- Corner upright of a wheeled instrument cart, between its floor plate and its deck.
- Datum: top of the floor plate. The upright ends 931 mm above it.
- Steel rails of 40 mm square tube with 2 mm walls are welded to it on two adjacent sides, centred 20 mm and 911 mm up, with 851 mm clear between them. Those that lie along the push are 760 mm long and bend with it. The lower rails are also welded to the floor plate, which is 3 mm thick.
- On two of the four uprights the push handle's rail, 30 mm high and 8 mm thick, is welded to the outer side, centred 854.5 mm up.
- Cabinet panels stand 40.5 mm outside its axis on the two outer sides.
- Load: a quarter of a 200 kg cart, and 75 N sideways at the top when the cart is pushed with 300 N.
- Cameras stand on the deck, so sway under that push must stay below 0.5 mm.
- Indoor laboratory, wiped with cleaners.
- 120 a year.

Sway decides the section, since the weight is only 490 N a post. For a post held rigidly at both ends, sway is F L³ / 12 E I. A 40 × 40 × 2 tube with rounded corners has I = 69,400 mm⁴, so 75 N over 851 mm moves it 0.264 mm. The rails bend too, and each end adds F L² a / 24 E I, where a is the rail's 760 mm and I is the rail's own. The upper rail, of the same section, adds 0.118 mm. The lower one, with a 70 mm strip of the floor plate welded to it, has I = 126,000 mm⁴ and adds 0.065 mm. In all the sway is 0.45 mm, which passes with little to spare; what the panels brace isn't counted. A 25 × 25 × 2 tube would move over 1 mm even between rigid ends and fail.

The 40 mm width also matches the rails, so their ends cover its whole face and can be welded along every open edge. The tube reaches 20 mm from its axis, about half of the room to the panels.

The material is S235, which welds without preparation and takes paint with the rest of the frame. Each post is a plain sawn length of 931 mm with square ends. It has no holes: everything that it carries is welded on.

CAD program (CadQuery, mm):

```python
"""Post, lying along x with its middle at the origin; either end may stand on the floor plate."""

import cadquery as cq

SKIRT_Z = 130
DECK_Z = 1080
DECK_T = 13
SHEET = 1.5
TUBE, TUBE_WALL, TUBE_R = 40, 2, 4
PAN_T = 3
PAN_Z = SKIRT_Z + SHEET
FLOOR_Z = PAN_Z + PAN_T
FRAME_TOP = DECK_Z - DECK_T - SHEET
POST_L = FRAME_TOP - FLOOR_Z


def bar(length, w, r):
    """Square bar along x, centred on the origin, with its long edges rounded."""
    return cq.Workplane("XY").box(length, w, w).edges("|X").fillet(r)


length = POST_L

tube = bar(length, TUBE, TUBE_R).cut(bar(length, TUBE - 2 * TUBE_WALL, TUBE_R - TUBE_WALL))

result = tube
```
